People will lean on this lid, with up to 200 N down on its top edge: it closes a 400 V control box on a rented vacuum lifter to IP54 and carries the main switch. With x right and y up from its centre, the base below has a 190 x 140 mm rim and is 56 mm deep, with a tongue 1.6 mm wide and 1 mm high round its mouth, to press a 1.5 mm sponge gasket by a third, and posts for 3.5 x 13 mm screws at (±89, ±64). The switch, centred at (-33, -5), has a body 45 x 80 mm reaching 62 mm behind the lid's face, and four 3.5 mm thread-forming screws on 70 x 104 mm centres; a circuit board lies under it, its face 10.6 mm above the base's underside. Output is 150 a year.

PC-ABS V0 gives the lid toughness against knocks and resistance to flame. It is moulded because the sealing groove and screw bosses would be slow to cut.

The lid is 40 mm deep with 3 mm walls. With the 56 mm base that leaves about 23 mm between the switch and the board, room for wires.

A rebate 2 mm deep runs round the mouth. The base's 1 mm tongue enters it and leaves 1 mm for the 1.5 mm gasket, so the squeeze is set by the plastic and not by how hard the screws are turned. The four lid screws stand outside this seal. They sit at the bottom of deep holes on 3 mm seats, so short screws reach the base.

The switch passes a 46 x 81 mm opening, 0.5 mm clear all round. Four bosses behind the face give its screws an 11.5 mm deep pilot without opening into the box.

CAD program (CadQuery, mm):

```python
"""Box lid. Its outer face lies on z = 0, and it is open toward -z."""

import math
import cadquery as cq

DRAFT = 1
LID_PILOT, LID_GRIP, LID_SEAT = 2.7, 11.5, 3  # for 3.5 mm thread-forming screws
BOX_W = 190
BOX_H = 140
BOX_LID = 40
BOX_WALL = 3
BOX_POSTS, BOX_CORNER = (178, 128), 12.5
REBATE_W = 2
REBATE_H = 2
SWITCH_AT, SWITCH_BODY, SWITCH_SCREWS = (-33, -5), (45, 80, 62), (70, 104)


def tan(degrees):
    return math.tan(math.radians(degrees))


def grid(width, height, center=(0, 0)):
    return [(center[0] + i * width / 2, center[1] + j * height / 2) for j in (-1, 1) for i in (-1, 1)]


def sunk(points, diameter, depth):
    """A plain hole, down from each point."""
    return cq.Workplane("XY").pushPoints(points).circle(diameter / 2).extrude(-depth)


def cone_down(points, tip_radius, top_radius, depth):
    cone = cq.Solid.makeCone(tip_radius, top_radius, depth, cq.Vector(0, 0, -depth))
    return cq.Workplane("XY").pushPoints(points).eachpoint(lambda at: cone.moved(at), True)


def cored(points, diameter, depth):
    """A moulded hole, down from each point; the diameter is that of its floor."""
    return cone_down(points, diameter / 2, diameter / 2 + depth * tan(DRAFT * 0.6), depth)


def boss(points, diameter, height):
    """A moulded boss, down from each point; the diameter is that of its tip."""
    return cone_down(points, diameter / 2, diameter / 2 + height * tan(DRAFT), height)


def box_body(depth):
    """Half of the box as a solid, its outer face on z = 0."""
    outline = cq.Sketch().rect(BOX_W, BOX_H).vertices().fillet(4)
    return cq.Workplane("XY", origin=(0, 0, -depth)).placeSketch(outline).extrude(depth, taper=DRAFT)


def box_mouth(z, out=0):
    """The opening between the four corner posts, grown by out."""
    x, y = BOX_W / 2 - BOX_WALL + out, BOX_H / 2 - BOX_WALL + out
    u, v = BOX_W / 2 - BOX_CORNER + out, BOX_H / 2 - BOX_CORNER + out
    r = 5 - out
    return (
        cq.Workplane("XY", origin=(0, 0, z))
        .moveTo(x, -v)
        .lineTo(x, v)
        .lineTo(u + r, v)
        .tangentArcPoint((-r, r))
        .lineTo(u, y)
        .lineTo(-u, y)
        .lineTo(-u, v + r)
        .tangentArcPoint((-r, -r))
        .lineTo(-x, v)
        .lineTo(-x, -v)
        .lineTo(-u - r, -v)
        .tangentArcPoint((r, -r))
        .lineTo(-u, -y)
        .lineTo(u, -y)
        .lineTo(u, -v - r)
        .tangentArcPoint((r, r))
        .close()
    )


def box_hollow(depth):
    return box_mouth(-depth).extrude(depth - BOX_WALL, taper=DRAFT).faces(">Z").edges().fillet(1)


def box_seam(z, outer, inner, height):
    """A band that runs all round the mouth, inside the lid's screws: the tongue, its rebate or the gasket."""
    return box_mouth(z, outer).extrude(height).cut(box_mouth(z, inner).extrude(height))


posts = grid(*BOX_POSTS)
switch_screws = grid(*SWITCH_SCREWS, center=SWITCH_AT)

lid = (
    box_body(BOX_LID)
    .faces(">Z")
    .edges()
    .fillet(1)
    .cut(box_hollow(BOX_LID))
    .cut(box_seam(-BOX_LID, REBATE_W, -1, REBATE_H))
    .cut(cored(posts, 7, BOX_LID - LID_SEAT))
    .cut(sunk(posts, 4, BOX_LID))
    .cut(sunk([(0, BOX_POSTS[1] / 2)], 5, 0.8))
    .union(boss(switch_screws, 7, LID_GRIP + 2))
    .cut(cored(switch_screws, LID_PILOT, LID_GRIP))
    .cut(
        cq.Workplane("XY", origin=(*SWITCH_AT, 0))
        .rect(SWITCH_BODY[0] + 1, SWITCH_BODY[1] + 1)
        .extrude(-BOX_WALL)
    )
)

result = lid
```
